Design the front half of a planet carrier for a robot's forearm gearbox. The rear half is a flat ring, screwed on. Distances run forward from the motor's face.

- Four planets on radius 14.4 span 9 to 31.5. Their tip radius is 8.5 mm up to 21 and 9.7 mm beyond.
- They turn on 3 × 28 steel pins, held here in front and in the ring behind.
- The ring's front face is at 8.75, with sockets 1.5 deep and four ST2.2 × 13 screws on radius 18, midway between planets, heads at 5.25.
- The ring gears' tips leave a radius of 21.2.
- The sun ends at 20.7. The 5 mm motor shaft ends at 24 and can guide the carrier.
- The output ring's floor is at 34.6. Its 5.2 mm hole takes a 5 × 12 dowel that ends at 36.5.
- Each pin end sees up to 60 N. Speed 71 rpm, greased.
- 50 a year.

The planets mesh with two rings that push them in opposite directions, so the pins try to tilt. The carrier has to keep its front plate and the rear ring in line.

Four posts do that, standing between the planets. Each widens outward, from 2.4 mm at radius 15 to 10.4 mm at radius 20, and still clears the larger planet teeth by about 0.35 mm. The outside radius is 20.8, 0.4 mm inside the ring gears. The posts' ends enter the ring's sockets by 1.5 mm, so the screws only clamp.

The plate is 2.5 mm thick. The 0.3 mm lead-in of a pin hole and the pin's own chamfer of up to 0.5 mm leave at least 1.7 mm of it. A pin end presses on that with at most 60 / (3 × 1.7) = 11.8 MPa, which PETG bears.

A hub of 8.6 mm runs on the last 3 mm of the motor shaft. The dowel, glued in front, runs in the output ring, so the carrier is guided at two places.

It prints on its plate with the posts upright. Printed holes wander, so the pin holes are reamed with the ring screwed on, and the two stay a pair.

CAD program (FreeCAD, mm):

```python
"""Roll planet carrier."""

import FreeCAD as App
import Part
from FreeCAD import Vector
from math import cos, radians, sin

PRESS = 0.04
SLIP = 0.1
DOWEL = (5, 12)
MOTOR_SHAFT = 5
MODULE = 0.9
SUN = 15
PLANET = 17
PLANETS = 4
ORBIT = MODULE * (SUN + PLANET) / 2
TRAIN_STEP = 21  # where the planets' two steps meet
TRAIN_END = 31.5
PLANET_Z = 9
PLANET_PIN = 3
END_PLAY = 0.25
CARRIER_R, CARRIER_PLATE, CARRIER_RING, POST_SOCKET = 20.8, 2.5, 3.5, 1.5
POST, POST_SCREW_R, POST_SCREW = [(15, -1.2), (20, -5.2), (21, -5.2), (21, 5.2), (20, 5.2), (15, 1.2)], 18, (2.2, 13, 4)  # screw: thread, length, head
ROLL_HEX_Z = (30, 36.5)
CENTRE = [(0, 0)]


def polar(r, angle):
    return r * cos(radians(angle)), r * sin(radians(angle))


def circle_of(r, count, start=0):
    return [polar(r, start + 360 * k / count) for k in range(count)]


def boss(d, z0, z1):
    return Part.makeCylinder(d / 2, z1 - z0, Vector(0, 0, z0))


def seat(d, mouth, floor, lead, at=CENTRE):
    """A bore with a lead-in at its mouth."""
    way = 1 if floor > mouth else -1
    axis = Vector(0, 0, way)
    tools = []
    for x, y in at:
        cone = Part.makeCone(d / 2 + lead, d / 2, lead, Vector(x, y, mouth), axis)
        bore = Part.makeCylinder(d / 2, abs(floor - mouth) - lead, Vector(x, y, mouth + way * lead), axis)
        tools.append(cone.fuse(bore))
    return tools


PLANET_SPOTS = circle_of(ORBIT, PLANETS)
POST_SCREWS = circle_of(POST_SCREW_R, PLANETS, 180 / PLANETS)
CARRIER_BACK = PLANET_Z - END_PLAY
CARRIER_REAR = CARRIER_BACK - CARRIER_RING
CARRIER_DOWEL_Z = ROLL_HEX_Z[1] - DOWEL[1]


def posts(z0, z1):
    outline = Part.makePolygon([Vector(x, y, z0) for x, y in POST + POST[:1]])
    post = Part.Face(outline).extrude(Vector(0, 0, z1 - z0))
    return [post.rotated(Vector(0, 0, 0), Vector(0, 0, 1), (k + 0.5) * 360 / PLANETS) for k in range(PLANETS)]


def make_planet_carrier():
    """Its posts are let into the ring and screwed to it. Its hub runs on the end of the motor's shaft, and a dowel in front runs in the output ring."""
    front = TRAIN_END + END_PLAY
    top, foot = front + CARRIER_PLATE, CARRIER_BACK - POST_SOCKET
    rim = boss(2 * CARRIER_R, foot, front)
    carrier = boss(2 * CARRIER_R, front, top)
    carrier = carrier.fuse([post.common(rim) for post in posts(foot, front)] + [boss(8.6, TRAIN_STEP, front)])
    carrier = carrier.removeSplitter()

    holes = seat(MOTOR_SHAFT + 0.2, TRAIN_STEP, CARRIER_DOWEL_Z, lead=0.3)
    holes += seat(DOWEL[0] + SLIP / 2, top, CARRIER_DOWEL_Z, lead=0.3)
    holes += seat(PLANET_PIN - PRESS, front, top, lead=0.3, at=PLANET_SPOTS)
    holes += seat(0.8 * POST_SCREW[0], foot, CARRIER_REAR + POST_SCREW[1] + 1, lead=0.2, at=POST_SCREWS)
    for hole in holes:
        carrier = carrier.cut(hole)
    return carrier.removeSplitter()


result = make_planet_carrier()
Part.show(result)
```
